A toy excavator's boom is posed by hand and has to stay where it is put; it is split down the middle, and this is the right half. Take the foot's pivot as datum. The bucket's pivot lies 31 mm forward and 102 mm up. At each pivot the boom straddles a lug 10 mm wide with a 5.2 mm bore. The left half has screw pilots on both pivots and a third 1.5 mm forward, 45 mm up, for 2.3 mm tapping screws with 4.4 mm heads: 12 mm long at the pivots, 8 mm at the third. The boom swings down 85° from its raised position, where it rests on the house's top, 13.2 mm below the pivot. The house's lug is 14 mm from front to rear and ends, rounded, 7 mm above the pivot. The bucket's lug has a round end of 4.8 mm radius about its pivot; with the boom up, its edges run from there to points 16.1 mm forward, 6.7 mm down and 27.3 mm forward, 8.8 mm up. From this position the bucket swings 60° up and 55° down. Beads of 20 g at the bucket's lip, at most 145 mm from the foot, ask 28 mN m there, besides the boom's own weight. Yearly need: 100,000.

Friction has to hold the boom, so the halves must squeeze the lugs. At each pivot a 9.4 mm pad bears on the lug's side, and a 5 mm peg enters its bore. The peg ends 0.3 mm short of the seam: the long screw through it can draw the halves onto the lug before the pegs meet, and so sets how stiff the joint is. A third screw closes the seam at mid-length.

The half is an ABS shell, 9 mm deep with 1.4 mm walls, pulled sideways from the mould. Ram, hose brackets and straps are moulded on, since nothing there has to move. The rim is open where the lugs swing, and the ends of these openings stop the bucket both ways and the boom at the bottom. A rib ties the lower stop to the boom's back. The heel lands on the house when the boom is up. Screw heads sit in wells on this side.

CAD program (CadQuery, mm):

```python
"""Right boom, raised, in the truck's frame: x runs to the left from the seam, y to the rear, z up.

The foot's pivot, the brief's datum, lies at y = 109, z = 72. The half is built on the left and mirrored at the end.
"""

from math import acos, atan2, cos, degrees, dist, hypot, radians, sin, sqrt, tan
import cadquery as cq

WALL = 1.4
THIN = 1.2
DRAFT = 1
RIB_DRAFT = 0.6
SHUT_OFF = 3  # draft where steel shuts on steel
COVE, ROOT = 0.7, 0.4  # radii of the inside corners between walls, and at the roots of ribs and bosses
LEAD = 0.3  # lead-in chamfers
CLEAR = 2.6
WELL = 5.4


def swung(point, centre, angle):
    """A point turned anticlockwise about a centre."""
    u, v, a = point[0] - centre[0], point[1] - centre[1], radians(angle)
    return centre[0] + u * cos(a) - v * sin(a), centre[1] + u * sin(a) + v * cos(a)


def step(point, length, angle):
    """The point that lies a length away, at an angle."""
    return swung((point[0] + length, point[1]), point, angle)


def bearing(a, b):
    """The angle of the line from a to b."""
    return degrees(atan2(b[1] - a[1], b[0] - a[0]))


HOUSE_Z = 58.8
RAM_RIBS, BACK_RIBS, RAM_RIB_PITCH, RAM_COLLAR = 14, 4, 2.4, [(91.6, 162.6), (93.8, 159.6)]
BOOM_STRAP = [(74.4, 161.4), (76.6, 154.6), (78.8, 155.3), (76.6, 162.1)]
BOOM_FOOT, BOOM_TIP, BOOM_X, LUG_HALF, BOOM_RANGE, BUCKET_RANGE = (109, 72), (78, 174), 9, 5, 85, (-60, 55)
BOOM = [(110, 61.5), (116.6, HOUSE_Z), (124, HOUSE_Z, 1.6), (115.3, 102), (118, 116, 10), (114.5, 125), (88, 162), (83.3, 180.6, 5.5),
        (68.7, 180.6, 5.5), (80.3, 145), (98.7, 114.4, 10), (100.3, 103), (98.2, 61.5, 10)]  # the heel lands on the house
BOOM_SCREW, BOOM_PIVOT, BOOM_PAD, BOOM_RING = (107.5, 117), 5, 9.4, (80.6, 164)
BOOM_STOP_RIB = [(100.4, 81), (116.8, 89)]  # ties the lower stop to the boom's back
BOOM_DRAW = 0.3  # each pivot peg ends this far short of the seam, so that its screw sets the friction
BOOM_EYES = [[(110, 127), (113, 112), (126.8, 121, 4), (124, 130, 4)], [(81, 165), (89, 162), (96, 171, 3), (93, 177, 3), (80, 178)]]
BOOM_LOOPS = [((77.6, 153.4), (80.2, 145.4)), ((91.8, 125.9), (97.4, 116.6)), ((99.8, 93), (99.3, 84))]
BUCKET_TILT = 22
BUCKET_EYE_R = 4.8
BUCKET_LUG = [(-17.4, -0.2), (-22, 18.4)]


def slot(a, b, width):
    """A round-ended outline about the line from a to b."""
    return [(*step(p, width / sqrt(2), bearing(a, b) + turn), width / 2) for p, turn in ((a, 135), (a, 225), (b, -45), (b, 45))]


def inset(corners, by):
    """An outline moved inward, with its radii."""
    hand = 1 if sum(a[0] * b[1] - b[0] * a[1] for a, b in zip(corners, corners[1:] + corners[:1])) > 0 else -1
    moved = []
    for before, here, after in zip(corners[-1:] + corners, corners, corners[1:] + corners[:1]):
        turn = (bearing(here, after) - bearing(before, here) + 180) % 360 - 180
        radius = here[2] - by * (1 if turn * hand > 0 else -1) if here[2:] and here[2] else 0
        moved.append((*step(here, hand * by / cos(radians(turn / 2)), bearing(before, here) + turn / 2 + 90), radius if radius > 0.15 else 0))
    return moved


def hollow(corners, t):
    """The outline of the room inside a wall t thick; no corner of the room is tighter than that wall can bear."""
    room = inset(corners, t)
    hand = sum(a[0] * b[1] - b[0] * a[1] for a, b in zip(room, room[1:] + room[:1]))
    turns = [(bearing(here, after) - bearing(before, here) + 180) % 360 - 180 for before, here, after in zip(room[-1:] + room, room, room[1:] + room[:1])]
    return [(u, v, max(radius, 0.7 * t) if turn * hand > 0 else radius) for (u, v, radius), turn in zip(room, turns)]


def rounded(plane, corners):
    """The lines and arcs of an outline on a plane."""
    runs, edges = [], []
    for before, here, after in zip(corners[-1:] + corners, corners, corners[1:] + corners[:1]):
        radius, turn = here[2] if here[2:] else 0, (bearing(here, after) - bearing(before, here) + 180) % 360 - 180
        reach, crown = radius * abs(tan(radians(turn / 2))), radius / cos(radians(turn / 2)) - radius
        runs.append((step(here, reach, bearing(here, before)), step(here, crown, bearing(before, here) + turn / 2 + (90 if turn > 0 else -90)),
                     step(here, reach, bearing(here, after))))
    k = 0
    while k < len(runs):
        start, middle, end = runs[k]
        if dist(start, end) > 1e-6:
            if k + 1 < len(runs) and dist(end, runs[k + 1][0]) < 1e-6:  # the two corners of a round end make one arc
                k += 1
                middle, end = end, runs[k][2]
            edges.append(cq.Edge.makeThreePointArc(*[plane.toWorldCoords(p) for p in (start, middle, end)]))
        following = runs[(k + 1) % len(runs)][0]
        if dist(end, following) > 1e-6:
            edges.append(cq.Edge.makeLine(plane.toWorldCoords(end), plane.toWorldCoords(following)))
        k += 1
    return edges


def flank(low, high):
    """The plane or conical face between an edge of an outline and the same edge at the other end of a prism."""
    a, b, c, d = low.startPoint(), low.endPoint(), high.endPoint(), high.startPoint()
    if low.geomType() == "LINE":
        return cq.Face.makeFromWires(cq.Wire.makePolygon([a, b, c, d], close=True))
    centre = low.arcCenter()
    arm = a - centre
    section = cq.Wire.makePolygon([centre, a, d, high.arcCenter()], close=True)
    sector = cq.Solid.revolve(section, [], degrees(low.Length() / arm.Length), centre, centre + arm.cross(low.tangentAt(0)))
    return [f for f in sector.Faces() if f.geomType() != "PLANE"][0]


def prism(start, end, corners, angle=0, edge=0):
    """An outline extruded along x from start to end, narrowing on the way by a draft angle, with a radius round its end."""
    low = rounded(cq.Plane.named("YZ", (start, 0, 0)), corners)
    high = rounded(cq.Plane.named("YZ", (end, 0, 0)), inset(corners, abs(end - start) * tan(radians(angle))))
    caps = [cq.Face.makeFromWires(cq.Wire.assembleEdges(edges)) for edges in (low, high)]
    solid = cq.Solid.makeSolid(cq.Shell.makeShell([*caps, *[flank(a, b) for a, b in zip(low, high)]]))
    if edge > 0:
        return cq.Workplane(obj=solid).faces(">X").edges().fillet(edge).val()
    return solid


def turned(at, profile):
    """A revolve of (level, radius) corners about an axis along x through a point (y, z)."""
    frame = cq.Plane(origin=(0, *at), xDir=(1, 0, 0), normal=(0, 1, 0))
    return cq.Solid.revolve(cq.Wire.assembleEdges(rounded(frame, profile)), [], 360, frame.origin, frame.origin + cq.Vector(1, 0, 0))


def bar(start, end, at, d, angle=0, lead=0):
    """A round boss, peg or hole from start to end, narrowing by a draft angle, with a lead-in chamfer at its end."""
    tip, back = d / 2 - abs(end - start) * tan(radians(angle)), lead if end < start else -lead
    return turned(at, [(start, 0), (start, d / 2), *([(end + back, tip)] if lead else []), (end, tip - lead), (end, 0)])


def pad(body, *solids):
    return body.fuse(*solids).clean()


def pocket(body, *solids):
    return body.cut(*solids).clean()


def screw_well(mouth, seat, at):
    """A sunk screw seat: its outer cone and the room for head and driver; the joint face lies at seat."""
    floor = seat + (WALL if mouth > seat else -WALL)
    grow = 2 * abs(seat - mouth) * tan(radians(RIB_DRAFT))
    return bar(mouth, seat, at, WELL + 2 * THIN + grow, RIB_DRAFT), bar(mouth, floor, at, WELL + grow, RIB_DRAFT)


def lug_edges():
    """The lug's lower and upper edge, each from the shell to where it touches the round end."""
    return [(p, step((0, 0), BUCKET_EYE_R, bearing((0, 0), p) + side * degrees(acos(BUCKET_EYE_R / hypot(*p)))))
            for p, side in zip(BUCKET_LUG, (1, -1))]


def boom_body(t):
    """The left half's skin with the ram along its back and the ram's two eyes (t = 0), or the room t inside it."""
    ram = [step(p, 1.2, bearing(*BOOM[5:7]) - 90) for p in BOOM[5:7]]
    blocks = [(BOOM, BOOM_X, 0.8), (slot(*ram, 6), 5.6, 2), *[(eye, 6.6, 0.8) for eye in BOOM_EYES]]
    if t:
        return pad(*[prism(-t, x - t, hollow(corners, t), DRAFT, COVE) for corners, x, _ in blocks])
    return pad(*[prism(0, x, corners, DRAFT, edge) for corners, x, edge in blocks])


def boom_mouths():
    """The rim is open where the two lugs swing; its ends stop the lowered boom, and the bucket both ways."""
    y, z = BOOM_FOOT
    foot = [BOOM_FOOT, (y + 7.6, z), (y + 8, z - 16), (y - 16, z - 16),
            *[swung(p, BOOM_FOOT, -BOOM_RANGE) for p in ((y - 7.22, z - 16), (y - 7, z))]]
    lower, upper = ([swung((BOOM_TIP[0] + u, BOOM_TIP[1] + v), BOOM_TIP, BUCKET_TILT + turn) for u, v in edge]
                    for edge, turn in zip(lug_edges(), BUCKET_RANGE[::-1]))
    tip = [*upper, BOOM_TIP, *lower[::-1], (BOOM_TIP[0] - 30, BOOM_TIP[1] + 10)]
    return [*[prism(LUG_HALF + 0.5, -1, corners, -SHUT_OFF) for corners in (foot, tip)],
            bar(LUG_HALF + 0.5, -1, BOOM_TIP, 2 * BUCKET_EYE_R + 0.4, -SHUT_OFF)]


def boom_loop(a, b, t):
    """A hose bracket on the boom's belly, or the recess in it."""
    out = bearing(a, b) - 90
    a, b = step(a, t, bearing(a, b)), step(b, t, bearing(b, a))
    corners = [step(a, 0.2 if t else -1, out), step(b, 0.2 if t else -1, out), step(b, 1.6 + 2 * t, out), step(a, 1.6 + 2 * t, out)]
    return prism(-t, 3.4 - t, corners, DRAFT, 0.7 - t)


def boom_half():
    along = bearing(*BOOM[5:7])
    half = boom_body(0)
    # Ribs round the ram, hose brackets, pivot cap, ring and the bead along the back
    half = pad(half, *[prism(0, 5.2, slot(c, step(c, 3.3, along - 90), 1.3), 2, 0.4)
                       for c in [step(step(BOOM[5], 0.5, along - 90), 8 + RAM_RIB_PITCH * k, along) for k in range(RAM_RIBS)]])
    half = pad(half, *[boom_loop(a, b, 0) for a, b in BOOM_LOOPS])
    # The ram's collar, the ribs low on the back, and the strap round the belly
    half = pad(half, prism(0, 6.2, slot(*RAM_COLLAR, 4.4), DRAFT, 0.8), prism(0, BOOM_X + 0.4, BOOM_STRAP, DRAFT, 0.4))
    back = bearing(*BOOM[3:5])
    half = pad(half, *[prism(0, BOOM_X - 0.6, slot(c, step(c, 0.9, back - 90), 1.5), DRAFT, 0.4)
                       for c in [step(step(BOOM[3], -0.5, back - 90), 1.6 + RAM_RIB_PITCH * k, back) for k in range(BACK_RIBS)]])
    half = pocket(half, *[boom_loop(a, b, THIN) for a, b in BOOM_LOOPS])
    half = pad(half, bar(BOOM_X - 0.5, BOOM_X + 2.6, BOOM_TIP, 8.8, 2, 0.4),
               turned(BOOM_RING, [(BOOM_X - 0.3, 3.6), (BOOM_X + 0.8, 3.9, 0.3), (BOOM_X + 0.8, 4.9, 0.3), (BOOM_X - 0.3, 5.2)]))
    bead = [c[:2] for c in inset(BOOM, 2.1)[2:7]]
    half = pad(half, *[prism(BOOM_X - 0.2, BOOM_X + 0.5, slot(a, b, 1.4)) for a, b in zip(bead, bead[1:])])
    half = pocket(half, boom_body(WALL), *boom_mouths())
    half = pad(half, prism(BOOM_X - 1, 0, slot(*BOOM_STOP_RIB, THIN), RIB_DRAFT))
    half = pad(half, *[s for at in (BOOM_FOOT, BOOM_TIP)
                       for s in (bar(BOOM_X - 1, LUG_HALF, at, BOOM_PAD, DRAFT), bar(LUG_HALF, BOOM_DRAW, at, BOOM_PIVOT, RIB_DRAFT, LEAD))])
    # The root of the foot's boss on the floor
    root = cq.selectors.NearestToPointSelector((BOOM_X - WALL, *BOOM_FOOT))
    return cq.Workplane(obj=half).edges(root).fillet(ROOT).val()


def boom_wells():
    return [screw_well(BOOM_X, 0, BOOM_SCREW)[1], *[screw_well(BOOM_X + 3, LUG_HALF, at)[1] for at in (BOOM_FOOT, BOOM_TIP)]]


boom = pad(boom_half(), screw_well(BOOM_X, 0, BOOM_SCREW)[0])
boom = pocket(boom, *boom_wells(), *[bar(0, BOOM_X, at, CLEAR + 0.1, RIB_DRAFT) for at in (BOOM_FOOT, BOOM_TIP, BOOM_SCREW)])

result = cq.Workplane(obj=boom).mirror("YZ")
```
